Where a rotor arm leaves the body of a small aircraft, a cover must close the hole in the skin and blend the two shapes. It carries no load. x aft, y right, z up.

- The arm is a 70 mm tube at z 1213, swept 26° forward. The cover ends on it at x 432, y 365, with a 1.5 mm gap for sealant.
- Inside, from 46 mm behind that end, the tube sits in an 80 mm one whose upright bolt stands 6 mm proud above, and 10 mm below, where its nut is.
- The hole in the skin is about 154 by 114 mm, near x 483, z 1220, and runs aft into a 30 mm one for the aerial's stud, at x 562, z 1223. The skin is double-curved, and the cover is glued to it.
- A vertical aerial stands at x 564, y 228. Its 12 mm stud passes through the cover, and its 22 mm base sits at z 1262.
- Painted, outdoors, 30 a year.

The foot has to match a double-curved skin and the mouth a slanted tube. I print the cover in PA12 powder, which needs no tool and allows a hollow bell, and then paint it.

The mouth is 73 mm in bore and 10 mm deep, enough to hold a ring of sealant round the 70 mm tube. Outside it measures 100 mm. Behind the lip the wall runs from about 1 mm low on the front side to about 4 mm underneath, and the inside opens to 96 mm, then widens toward the body, which clears the larger tube and its bolt.

Seen from the side, the foot is an oval 200 mm long and 184 mm high, so it covers the hole with a border for glue. It is cut to the skin's own surface, 0.08 mm off, and thins out to a low rim.

The aerial gets a 26 mm boss, wider than its base, ending 1 mm below it. The 14 mm hole keeps the stud from bearing on the cover. Left open, the 1 mm gaps under the base and round the stud would let rain run down the stud into the body. So before the aerial is screwed in, I put a washer of closed-cell sponge rubber, 22 by 12 mm and 2 mm thick, under its base, which squeezes it to 1 mm on the boss.

CAD program (build123d, mm):

```python
"""Middle right fairing."""

import functools
import math
from build123d import *

HIGH = (Align.CENTER, Align.CENTER, Align.MAX)
CUT = Mode.SUBTRACT


def sin(a):
    return math.sin(math.radians(a))


def cos(a):
    return math.cos(math.radians(a))


def tan(a):
    return math.tan(math.radians(a))


POD = [
    (-1490, 670, 0, 670, 0, 670, 670, 0, 0),
    (-1454, 600, 60, 622, 84, 666, 722, 6, 0),
    (-1349, 498, 124, 545, 167, 656, 799, 12, 0),
    (-1180, 402, 203, 488, 255, 645, 920, 18, 0),
    (-955, 316, 297, 455, 338, 629, 1076, 24, 0),
    (-686, 246, 380, 428, 401, 614, 1229, 26, 0),
    (-386, 209, 428, 403, 437, 605, 1346, 26, 0),
    (-70, 209, 426, 402, 444, 612, 1404, 26, 0),
    (246, 272, 383, 444, 425, 675, 1406, 26, 0),
    (546, 383, 316, 527, 381, 773, 1353, 26, 0),
    (815, 515, 245, 632, 316, 854, 1265, 24, 36),
    (1040, 643, 178, 727, 240, 903, 1174, 22, 88),
    (1209, 750, 116, 806, 160, 928, 1099, 19, 130),
    (1314, 820, 58, 856, 80, 941, 1052, 14, 156),
    (1350, 848, 16, 876, 24, 945, 1036, 7.5, 150),
]
FIN = [(2.8, 0), (1.6, 0.03), (1.15, 0.2), (1, 0.6), (0.85, 0.95), (0.4, 1), (0, 1)]  # its flank: share of thickness, share of rise
NOSE, TAIL = -1488, 1346
CHINE = 6  # the chine's place among a section's points
BOND = 0.08


def pod_row(t):
    """The pod's lines at t, which counts rows from the nose."""
    k = min(int(t), len(POD) - 2)
    first = (POD[1][0], *(2 * a - b for a, b in zip(POD[0][1:], POD[1][1:])))
    last = (POD[-2][0], *(2 * a - b for a, b in zip(POD[-1][1:], POD[-2][1:])))
    s = t - k
    return [b + s * (c - a + s * (2 * a - 5 * b + 4 * c - d + s * (3 * (b - c) + d - a))) / 2 for a, b, c, d in zip(*[first, *POD, last][k:k + 4])]


def solve(f, lo, hi):
    """Where f changes its sign between lo and hi."""
    below = f(lo) < 0
    for _ in range(32):
        mid = (lo + hi) / 2
        lo, hi = (mid, hi) if (f(mid) < 0) == below else (lo, mid)
    return lo


@functools.cache
def pod_station(x):
    return solve(lambda t: pod_row(t)[0] - x, 0, len(POD) - 1)


@functools.cache
def pod_net(t):
    """The points that shape half a section, from keel to crown."""
    x, keel, cy, cz, by, bz, crown, fin, rise = pod_row(t)
    belly = [(cy * s, keel + (cz - keel) * s ** 2.4) for s in (0, 0.1, 0.3, 0.5, 0.7, 0.9, 1)]
    side = [(by - (by - cy) * s ** 2.4, bz - (bz - cz) * s) for s in (0.87, 0.62, 0.37, 0.12)]
    roof = lambda y: bz + (crown - bz) * math.sqrt(1 - (y / by) ** 1.9)
    arc = math.acos(FIN[0][0] * fin / by)
    upper = [(y, roof(y)) for y in (by * math.cos(arc * (k + 0.5) / 10.5) for k in range(10))]
    ridge = [(fin * f, roof(fin * max(f, 0.4)) + max(rise, 0) * h) for f, h in FIN]
    return [Vector(x, y, z) for y, z in belly + side + upper + ridge]


def pod_inset(t, wall):
    net, ahead, out = pod_net(t), pod_net(t + 0.001), []
    for k, (p, q) in enumerate(zip(net, ahead)):
        legs = [b - a for a, b in zip(net[max(k - 1, 0):k + 1], net[max(k, 1):k + 2])]
        m, n = ((q - p).cross(leg).normalized() for leg in (legs[0], legs[-1]))
        out.append(p + (m + n) * (wall / (1 + m.dot(n))))
    return out


@functools.cache
def pod_points(x, wall=0):
    """The same points at x, for a surface that lies wall inside the skin."""
    if not wall:
        return [Vector(x, p.Y, p.Z) for p in pod_net(pod_station(x))]
    nets = [pod_inset(pod_station(x + d), wall) for d in (-wall, 0, wall)]
    share = lambda p, three: math.prod((x - q.X) / (p.X - q.X) for q in three if q is not p)
    return [Vector(x, sum(p.Y * share(p, three) for p in three), sum(p.Z * share(p, three) for p in three)) for three in zip(*nets)]


def fair(points):
    spans = len(points) - 2
    return Edge.make_bspline(points, [0, 0, *range(spans + 1), spans, spans], 2)


def pod_point(x, wall, known, value, upper=True):
    """The point of the section at x whose "Y" or "Z" has that value, on the roof or on the belly."""
    p = pod_points(x, wall)
    curves = [fair(p[:CHINE + 1]), fair(p[CHINE:])]
    at = lambda u: curves[u > 1].position_at(u - (u > 1), PositionMode.PARAMETER)
    beam = 1 + (pod_row(pod_station(x))[5] - p[CHINE].Z) / curves[1].length
    span = (0, 2) if known == "Z" else (beam, 2) if upper else (0, beam)
    return at(solve(lambda u: getattr(at(u), known) - value, *span))


def stations(first, last, count):
    a, b = pod_station(first), pod_station(last)
    return [pod_row(a + (b - a) * k / count)[0] for k in range(count + 1)]


@functools.cache
def pod_half(wall=0):
    """The right half of the pod as a solid; with a wall, the room inside, which reaches past the middle."""
    sections = []
    for x in stations(NOSE + wall, TAIL - wall, 34):
        p = list(pod_points(x, wall))
        p[0], p[-1] = (Vector(x, -4 if wall > 0 else -2 * bool(wall), q.Z) for q in (p[0], p[-1]))
        sections.append(Face(Wire([fair(p[:CHINE + 1]), fair(p[CHINE:]), Edge.make_line(p[-1], p[0])])))
    with BuildPart() as half:
        loft(sections)
    return half.part


STATIONS = {"front": (-1500, 1085, 615, 22, 610), "middle": (0, 1250, 1213, 26, 855), "rear": (1450, 1055, 945, -22, 610)}
TUBE_D = 70
ARM_FAIRINGS = {"front": (92, -1160, 612, 115, 90, 0), "middle": (100, 494, 1208, 100, 92, 0), "rear": (92, 1075, 938, 160, 95, 0)}
FAIRING_WALL, FAIRING_LIP, FAIRING_GAP, FAIRING_TO_FOLD = 2, 10, 1.5, 130  # the gap round a stub is filled with sealant
AERIAL_X = 564
AERIAL_Y = 228
AERIAL_Z = 1262
AERIAL_D = 18
AERIAL_STUD = 12
AERIAL_PLAY = 1  # under the aerial's base a 2 mm sponge washer, squeezed to this, keeps the rain out


def arm_place(station, side):
    """Origin where the motors' axis meets the arm's, x outward along the arm."""
    x, y, z, swept, _ = STATIONS[station]
    return Pos(x, side * y, z) * Rot(0, 0, side * (90 + swept))


@functools.cache
def fairing(end, axis, mouth, d, x, z, long, high, slope):
    """A bell that leaves a tube at its end and blends into the right side of the shell."""
    end, axis = Vector(end), Vector(axis)
    aft = (Vector(1, 0, 0) - axis * axis.X).normalized()
    up = aft.cross(axis)
    turns = [k * 360 / 28 for k in range(28)]
    circle = lambda r, back=0: [end - axis * back + (aft * cos(a) + up * sin(a)) * r for a in turns]
    foot = lambda k: [pod_point(x + k * long * cos(a), 0, "Z", z + k * (high * sin(a) + long * cos(a) * tan(slope))) for a in turns]
    rim, root = [p + axis * 1.6 for p in foot(1)], [p + axis * 9 for p in foot(0.62)]
    flank = lambda a, b, c: [[p * (1 - t) ** 2 + q * (2 * t * (1 - t)) + r * t ** 2 for p, q, r in zip(a, b, c)] for t in (0, 0.2, 0.4, 0.6, 0.8, 1)]
    outside = flank(circle(d / 2), root, rim)
    inside = flank(circle(d / 2 - FAIRING_WALL, FAIRING_LIP), [p + axis * 7 for p in foot(0.62 - FAIRING_WALL / high)], [p - axis * 6 for p in foot(0.97)])
    lip = [circle(mouth / 2, back) for back in (0, FAIRING_LIP)]
    skin = lambda *rings: Shell.make_loft([Wire(Edge.make_spline(ring, periodic=True, parameters=list(range(29)))) for ring in rings]).faces()
    faces = [*skin(*outside), *skin(outside[-1], inside[-1]), *skin(*inside), *skin(inside[0], lip[1]), *skin(*lip), *skin(lip[0], outside[0])]
    return Solid(Shell(faces)).fix()


@functools.cache
def arm_fairing(station):
    place = arm_place(station, 1) * Pos(-STATIONS[station][4] - FAIRING_TO_FOLD, 0, 0)
    with BuildPart() as bell:
        add(fairing(tuple(place.position), tuple(place.x_axis.direction), TUBE_D + 2 * FAIRING_GAP, *ARM_FAIRINGS[station]))
        if station == "middle":
            with Locations((AERIAL_X, AERIAL_Y, AERIAL_Z - AERIAL_PLAY)):
                Cylinder(AERIAL_D / 2 + 4, 60, align=HIGH)
                Hole(AERIAL_STUD / 2 + AERIAL_PLAY, 60)
        add(pod_half(-BOND), mode=CUT)
    return bell.part


result = arm_fairing('middle')
```
